This pin locks the height of a walking cane. It sits in the leg's inner tube and snaps into holes of the outer tube. Distances are from the tubes' common axis, outward.

- Inner tube: 19 mm bore, 22.6 mm outside, one hole of 8.4 mm.
- Outer tube: 23 mm bore, 27 mm outside, holes of 8.5 mm.
- It is fixed for good on a spring strip, 10 mm wide and 0.8 mm thick, with a 4.1 mm hole. The strip's outer face is at 6.75 mm, and the spring lets it go in by 4 mm in use, and by 6 mm while it is slid along the inner tube to its hole.
- It carries 1,110 N in shear between the tubes.
- A fingertip releases it, but a knock that drives it flush must not.
- It rides along the outer bore between holes. 150 a year.

I turn it from C260 brass, which runs well on aluminium with grease and is soft enough to stake. The pin is 8.2 mm across; its shear is 1,110 / 52.8 = 21 MPa.

The tip stands at 15.3 mm, 1.8 mm proud of the outer tube, where a finger finds it. The dome is only 1.5 mm high. Knocked flush, the straight side still reaches 0.5 mm into the outer tube's hole. Pressed in by 4 mm, the tip is at 11.3 mm and clears the 11.5 mm bore radius. A fingertip will hardly push that far into the hole; the hole's edge runs up the dome and does the last part as the leg is moved.

A flange of 11 mm, 1 mm thick, stops against the inner tube's bore and sets how far the pin stands out. Behind it, a 4 mm rivet goes through the strip and is staked to a 6 mm head.

The model, in FreeCAD:

```python
"""Button."""

import math
import FreeCAD as App
import Part
from FreeCAD import Vector

HOLE_D = 8.5
SHAFT_D = 27
TUBE_BORE = 19
BUTTON_D = HOLE_D - 0.3
BUTTON_TIP = SHAFT_D / 2 + 1.8
DOME_H = 1.5  # so low that the straight pin still stands in the hole when the button is knocked flush
DOME_R = ((BUTTON_D / 2) ** 2 + DOME_H ** 2) / (2 * DOME_H)
FLANGE_D = 11  # stops against the inner tube's bore
FLANGE_T = 1
FLANGE_TOP = math.sqrt(TUBE_BORE ** 2 - FLANGE_D ** 2) / 2
RIVET_D = 4  # staked over the spring
RIVET_HEAD_D = 6
RIVET_HEAD_H = 0.8
SPRING_T = 0.8
SPRING_TOP = FLANGE_TOP - FLANGE_T
RIVET_L = SPRING_T + RIVET_HEAD_H * (RIVET_HEAD_D / RIVET_D) ** 2  # before it is staked
staked = True

button = Part.makeCylinder(BUTTON_D / 2, BUTTON_TIP - FLANGE_TOP, Vector(0, 0, FLANGE_TOP))
button = button.common(Part.makeSphere(DOME_R, Vector(0, 0, BUTTON_TIP - DOME_R)))
button = button.fuse(Part.makeCylinder(FLANGE_D / 2, FLANGE_T, Vector(0, 0, SPRING_TOP)))

rivet_l = SPRING_T if staked else RIVET_L
button = button.fuse(Part.makeCylinder(RIVET_D / 2, rivet_l, Vector(0, 0, SPRING_TOP - rivet_l)))
if staked:
    button = button.fuse(
        Part.makeCylinder(
            RIVET_HEAD_D / 2, RIVET_HEAD_H, Vector(0, 0, SPRING_TOP - SPRING_T - RIVET_HEAD_H)
        )
    )

result = button.removeSplitter()
Part.show(result)
```
